Inside each hollow eyeball of a robot head sits a small part that lets the eye look up and down and, on it, left and right. Sizes are from the eye's centre, where both axes cross.

- Level axis: a 3 mm steel shoulder screw through a fork whose inner faces are 7 mm apart. Swing ±20°.
- Upright axis: the eyeball's two poles, with inner faces 10.7 mm above and below, each held by a 3 mm shoulder screw with a short M2 thread. Swing ±25°.
- A flat link moves the part by an M2 shoulder screw, 4.5 mm behind and 8 mm below the centre. The link runs 4 mm to the temple's side and pushes with up to 23 N.
- Four thin camera wires, a 3 mm bundle at most, leave rearward just above the level axis.
- The same part should serve left and right eyes. Four a year, used indoors.

Two axes have to cross in a space 21.4 mm high, with wires passing close by. I make one upright bar of PA12, printed in powder, and ream its axle bore to 3 mm.

The bar is 6.6 mm wide, which leaves 0.2 mm at each side in the fork, and 21 mm high, with 0.2 mm at each pole. Each end takes a short brass M2 insert, because screws that hold a joint would work loose in bare nylon.

A 6 mm boss crosses the bar at the link's point. It is 8 mm long, so it reaches the link's plane on either side. Its insert bore runs right through, and the insert goes in from the left or the right. That makes one part serve both eyes.

The wires pass through a 3.6 mm hole centred 4.5 mm above the axle. This leaves 1.2 mm of wall to the axle's bore and 0.9 mm to the upper insert's. Both mouths of the hole are chamfered, so the moving wires don't rub on an edge.

CAD program (CadQuery, mm):

```python
"""Eye gimbal. A bar that turns on the fork's axle, with an insert at each end for the eyeball and one for the pitch link."""

import cadquery as cq

EYE_X = 35
EYE_R = 15
MICRO_FACE = 15
KNEE_D = 6
PIVOT_INSERT_D = 3
PIVOT_D = 3
END_PLAY = 0.2
SHORT_INSERT_L = 3
FRAME_X = 24  # from the head's middle to the seat of the servo that drives the link
LANE_X = FRAME_X + MICRO_FACE  # from the head's middle to the link's plane; the eye's centre lies at EYE_X
FORK = (3.5, 6.5)
GIMBAL_REACH = 10.5
GIMBAL_PIN = (4.5, -8)
GIMBAL_HALF = FORK[0] - END_PLAY
GIMBAL_EYE_Z = 4.5
GIMBAL_EYE_D = 3.6


def across(at, d):
    """A cylinder along x through the point (y, z)."""
    return cq.Workplane("YZ").center(*at).circle(d / 2).extrude(LANE_X - EYE_X, both=True)


# the bar, with the eye's bore and its lead-in chamfers
gimbal = (
    cq.Workplane("XY")
    .box(2 * GIMBAL_HALF, 6, 2 * EYE_R)
    .cut(cq.Workplane("XZ").center(0, GIMBAL_EYE_Z).circle(GIMBAL_EYE_D / 2).extrude(3, both=True))
    .faces("<Y or >Y")
    .edges("%CIRCLE")
    .chamfer(0.4)
)

gimbal = (
    gimbal.union(across(GIMBAL_PIN, KNEE_D))
    .intersect(cq.Workplane("XY").box(2 * EYE_R, 2 * EYE_R, 2 * GIMBAL_REACH))
    .cut(across((0, 0), PIVOT_D))
    .cut(across(GIMBAL_PIN, PIVOT_INSERT_D))
)

for way in (1, -1):
    gimbal = gimbal.cut(
        cq.Workplane("XY", origin=(0, 0, way * GIMBAL_REACH))
        .circle(PIVOT_INSERT_D / 2)
        .extrude(-way * (SHORT_INSERT_L + 0.3))
    )

result = gimbal
```
